Each pole of our 400 V contactor has two fixed contacts, which lead 40 A from the wire clamp to a silver tip. Please design this conductor; we need 600,000 a year.

It is pushed into the housing from the end. Distances are from the contactor's centre, heights from the floor it lies on.

- Silver tip: 5 x 5.5 x 1.2 mm, welded on top, centred at 8.5 mm. Its face must stand 3.7 mm high. A moving bridge presses it with 4 N.
- Floor: starts at 18.2 mm. A gate 7.7 x 2.5 mm encloses the conductor up to 21 mm. A slot in the gate's roof, 5.9 mm wide and 1.5 mm high, lets the welded tip pass.
- Wire clamp: a box round the conductor, 23.3 to 31.3 mm, 8.8 mm wide inside. It passes the wire's 90 N pull to the housing.
- Chamber: 11.5 mm wide. Under floor level, the barriers to the next poles end at 34.6 mm.
- Moving carrier: face at 4.5 mm, ribs on both sides, 8.5 mm apart.

The tip's face is to stand 3.7 mm high and the tip takes 1.2 mm, so the strap is 2.5 mm thick. At 7.6 mm wide it passes the gate, the clamp and the carrier's ribs, and carries 40 / (7.6 x 2.5) = 2.1 A/mm². At that density brass will do, and it costs less than copper.

The strap is flat, so one stamping makes it without a bend. A thin silver plating keeps the clamped face conducting.

Saw-tooth barbs hold it without a fastener. One pair bites 0.3 mm into each side of the gate. A second pair, on the 11 mm wide outer end, bites into the chamber's walls. Their slopes face inward, so the strap goes in more easily than it comes out.

The outer barbs stand 1.6 mm back from the barriers' lower ends and the corners behind them are cut off. Both lengthen the surface path to the next pole.

The model, in OpenSCAD:

```openscad
// Fixed contact.

$fn = 96;

PLAY = 0.2;
CHAMBER = 5.75;
TERMINAL_X = 27.3;
BULKHEAD = [18.2, 21];
STRAP_T = 2.5;
STRAP_X = [5.9, 33.7];
STRAP_HALF = [3.8, 5.5];
STRAP_BARB_X = 33;  // the outer barbs stand back from the barriers' ends, for creepage between the poles
BARB = 0.35;        // saw teeth that bite into the housing
BARB_L = 1.5;
BOX_L = 8;
CORNER_R = 0.8;

function both_y(half) = concat(
    half,
    [for (i = [len(half) - 1 : -1 : 0]) [half[i][0], -half[i][1]]]
);

function saw_tooth(at, edge, wall) =
    [[at - BARB_L, -edge], [at, -wall - BARB], [at, -edge]];

// A rounded corner at the low end of x and y.
function round_corner(x, y, r) =
    [for (i = [0 : $fn / 4]) let (a = 180 + i * 360 / $fn) [x + r + r * cos(a), y + r + r * sin(a)]];

// The narrow part of a fixed contact. One pair of barbs bites into its gate;
// a second pair, on the wide end, into the chamber's walls.
function tongue(start, half, gate, shoulder) = concat(
    round_corner(start, -half[0], CORNER_R),
    saw_tooth(gate - 1, half[0], half[0]),
    [[shoulder, -half[0]], [shoulder, -half[1]]]
);

STRAP = both_y(concat(
    tongue(STRAP_X[0], STRAP_HALF, BULKHEAD[1], TERMINAL_X + BOX_L / 2 + PLAY),
    [
        [STRAP_BARB_X, -CHAMBER - BARB],
        [STRAP_BARB_X, -STRAP_HALF[1]],
        [STRAP_X[1], -STRAP_HALF[0]]
    ]
));

module strap() {
    linear_extrude(height = STRAP_T)
        polygon(STRAP);
}

strap();
```
